Two of these hold a 3.5 kg battery down on the floor of a small mobile robot.

Datum: the floor under the battery, on its centreline.
- Battery: 130 mm wide, 72 mm high, with a hard plastic case. Each piece crosses it near one end.
- A foam pad, 24 × 120 × 4 mm, lies between this part and the battery's top and should be squeezed to 3 mm.
- M5 studs stand in the floor 81 mm either side of the centreline; flange nuts 11.8 mm across go on from above.
- Side walls stand 113 mm from the centreline.
- Load: bumps of 5 g, so about 86 N upward on each piece.
- The battery must lift out with hand tools.
- Needed: 400 a year.

A bump of 5 g lifts the battery with about 172 N, half on each strap. A hat-shaped strip of 5052, 2 mm thick and 24 mm wide, is enough. Taken as a beam 134 mm long with the load spread by the pad, its top sees 86 × 134 / 8 = 1.4 N m, or 90 MPa, under half the yield.

It is lasered flat and folded four times, so it costs no tooling. Being rigid, it sets the pad's squeeze by itself: the top's underside lies 75 mm above the floor, 3 mm over the battery, and the fitter tightens the nuts until the feet are down. The legs stand 1 mm off the battery's sides, so the case isn't pinched.

The feet run out to 91 mm, which gives the flange nuts a full seat clear of the bends. Their holes are 6.5 mm for M5, to take up the scatter of four bends.

The part in CadQuery (millimetres):

```python
"""Battery strap. z = 0 lies 33 below the floor under the battery; y = 0 is the battery's centreline."""

import cadquery as cq

T = 3
TRAY_Z = 30
BATTERY = (195, 130, 72)
PAD_ROOM = 3
BATTERY_Z = TRAY_Z + T  # the floor under the battery
BATTERY_TOP = BATTERY_Z + BATTERY[2]
STRAP_W = 24
STRAP_T = 2
STRAP_R = 2
STRAP_STUD_Y = 81
STRAP_HALF = 91
SIDES = (-1, 1)  # left, right


y, top = BATTERY[1] / 2 + 1, BATTERY_TOP + PAD_ROOM  # the strap's inner faces
under = [(-STRAP_HALF, BATTERY_Z), (-y, BATTERY_Z), (-y, top), (y, top), (y, BATTERY_Z), (STRAP_HALF, BATTERY_Z)]
over = [
    (-STRAP_HALF, BATTERY_Z + STRAP_T),
    (-y - STRAP_T, BATTERY_Z + STRAP_T),
    (-y - STRAP_T, top + STRAP_T),
    (y + STRAP_T, top + STRAP_T),
    (y + STRAP_T, BATTERY_Z + STRAP_T),
    (STRAP_HALF, BATTERY_Z + STRAP_T),
]

strap = cq.Workplane("YZ").polyline(under + over[::-1]).close().extrude(STRAP_W / 2, both=True)

# the bends: inside, then outside
strap = (
    strap.edges("|X exc (<Z or >Z)")
    .filter(lambda e: abs(e.Center().y) < STRAP_HALF - 1)
    .fillet(STRAP_R)
)
strap = (
    strap.edges("|X and (<Z or >Z)")
    .filter(lambda e: abs(e.Center().y) < STRAP_HALF - 1)
    .fillet(STRAP_R + STRAP_T)
)

strap = strap.edges("|Z and (<Y or >Y)").fillet(4)

holes = (
    cq.Workplane("XY", origin=(0, 0, BATTERY_Z))
    .pushPoints([(0, s * STRAP_STUD_Y) for s in SIDES])
    .circle(6.5 / 2)
    .extrude(STRAP_T)
)

result = strap.cut(holes)
```
